- Frame behind the window in a robot's nose. It holds a tinted plate that a radar looks through, and hides the gap round it.
- Datum: y rearward from the nose, z from the floor, x from the centreline.
- Nose shell: 3.7 mm ABS. Its outer face bows at 1,100 mm radius in plan and passes y 12, 1 and 20 at z 140, 420 and 780 in a smooth curve. The window is 246 × 186 mm, corners 22 mm, centred at z 286. The frame goes behind it.
- Plate: 243 × 183 × 3 mm, corners 20.5 mm, front face at y 42, put in from the front.
- Radar: 120 × 90 mm, centred on the window, front at y 50; its view must stay free.
- Indoor knocks only; black, no visible screws. 300 a year.

One side of this frame follows a doubly curved shell and the other is flat, with a deep collar between. Bent sheet can't do that, and a small injection mould can. ABS bonds well to the ABS shell, and moulded black it needs no paint.

Three features do the work, all with 3 mm walls. A flange, 11 mm wider than the window all round, copies the shell's inner face and carries the glue. A collar runs back from the window. At its end a ledge, nominally 10 mm wide, takes the plate with its front at y 42.

The collar has 1° of draft and so narrows by about 0.8 mm a side on its way back. The plate still has 0.7 mm of play all round, and about 8.5 mm of it rests on the ledge.

The opening inside the ledge is 226 × 166 mm, well outside the radar. Sharp inside corners get 0.8 mm radii. The gate sits on the back of the ledge, where nobody sees it.

The model, in build123d:

```python
"""Plate bezel. The black frame behind the nose's window; the front plate lies on its ledge."""

import math
from functools import cache
from build123d import *

CUT, KEEP = Mode.SUBTRACT, Mode.INTERSECT
WALL = 3.7
HALF, BOW_R, CORNER_R, HEEL_R = 446, 1100, 160, 110
TAIL = 1456
MOULDED, DRAFT, NOTCH_R, GLUE = 3, 1, 0.8, 0.12  # wall, draft and inside radius of the mouldings, and a glue line
LOWER_ROWS = [(140, 12, HALF, TAIL), (420, 1, HALF, TAIL), (780, 20, HALF, TAIL)]
UPPER_ROWS = [(490, 2, HALF, 1502), (710, 34, 445, 1500), (930, 92, 431, 1474), (1160, 196, 403, 1436)]
PLATE_W, PLATE_H, PLATE_R, PLATE_Z, PLATE_Y, PLATE_THICK = 246, 186, 22, 286, 42, 3


def sind(a):
    return math.sin(math.radians(a))


def cosd(a):
    return math.cos(math.radians(a))


def notches(part):
    """The sharp inside corners of a moulding."""
    def sharp(edge):
        ways = [face.normal_at(edge @ 0.5) for face in part.faces() if any(edge.is_same(e) for e in face.edges())]
        return ways[0].get_angle(ways[-1]) > 45 and part.is_inside(edge @ 0.5 + (ways[0] - ways[-1]) * 0.3)
    return part.edges().filter_by(sharp)


def plan(nose, front, rear, tail, corner=CORNER_R, heel=HEEL_R, bow=BOW_R):
    """The body seen from above: a bowed nose, round corners, straight sides and a flat tail."""
    turn = math.degrees(math.asin((front - corner) / (bow - corner)))
    a, b = Vector(front - corner, nose + bow - (bow - corner) * cosd(turn)), Vector(rear - heel, tail - heel)
    side = 90 + math.degrees(math.atan2(a.X - b.X, b.Y - a.Y) + math.asin((corner - heel) / (b - a).length))
    on = lambda centre, r, angle: centre + Vector(r * sind(angle), -r * cosd(angle))
    left = [on(a, corner, t) for t in (turn, (turn + side) / 2, side)] + [on(b, heel, t) for t in (side, side / 2 + 90, 180)]
    right = [Vector(-p.X, p.Y) for p in left[::-1]]
    arc, line = Edge.make_three_point_arc, Edge.make_line
    return Face(Wire([arc(right[5], (0, nose), left[0]), arc(*left[:3]), line(*left[2:4]), arc(*left[3:]), line(left[5], right[0]), arc(*right[:3]),
                      line(*right[2:4]), arc(*right[3:])]))


def inside(row, wall, nose=1.0, side=1.0, tail=1.0):
    """The plan of the body at one row, one wall further in; the factors allow for the lean of each face."""
    h, y0, front, rear, y1, corner, heel = row
    return Pos(0, 0, h) * plan(y0 + wall * nose, front - wall * side, rear - wall * side, y1 - wall * tail, corner - wall, heel - wall, BOW_R - wall)


@cache
def skin(upper, wall=0.0):
    """The outer body of the upper or the lower covers, or the room one wall inside it."""
    rows = UPPER_ROWS if upper else LOWER_ROWS
    sections = []
    for k, (z, nose, half, tail) in enumerate(rows):
        a, b = rows[max(k - 1, 0)], rows[min(k + 1, len(rows) - 1)]
        lean = [math.hypot(1, (b[i] - a[i]) / (b[0] - a[0])) for i in (1, 2, 3)]
        sections.append(inside((z, nose, half, half, tail, CORNER_R, HEEL_R), wall, *lean))
    with BuildPart() as body:
        loft(sections)
    return body.part


def window(grow):
    with BuildSketch() as shape:
        with Locations((0, PLATE_Z)):
            RectangleRounded(PLATE_W + 2 * grow, PLATE_H + 2 * grow, PLATE_R + grow)
    return Plane.XZ * shape.sketch


with BuildPart() as bezel:
    extrude(window(11), -PLATE_Y)
    add(skin(False, WALL + GLUE + MOULDED), mode=CUT)
    extrude(window(MOULDED), -PLATE_Y - PLATE_THICK - MOULDED, taper=DRAFT)
    add(skin(False, WALL + GLUE), mode=KEEP)
    extrude(window(0), -PLATE_Y - PLATE_THICK, taper=DRAFT, mode=CUT)
    extrude(window(-10), -2 * PLATE_Y, mode=CUT)
    fillet(notches(bezel.part), NOTCH_R)

result = bezel.part
```
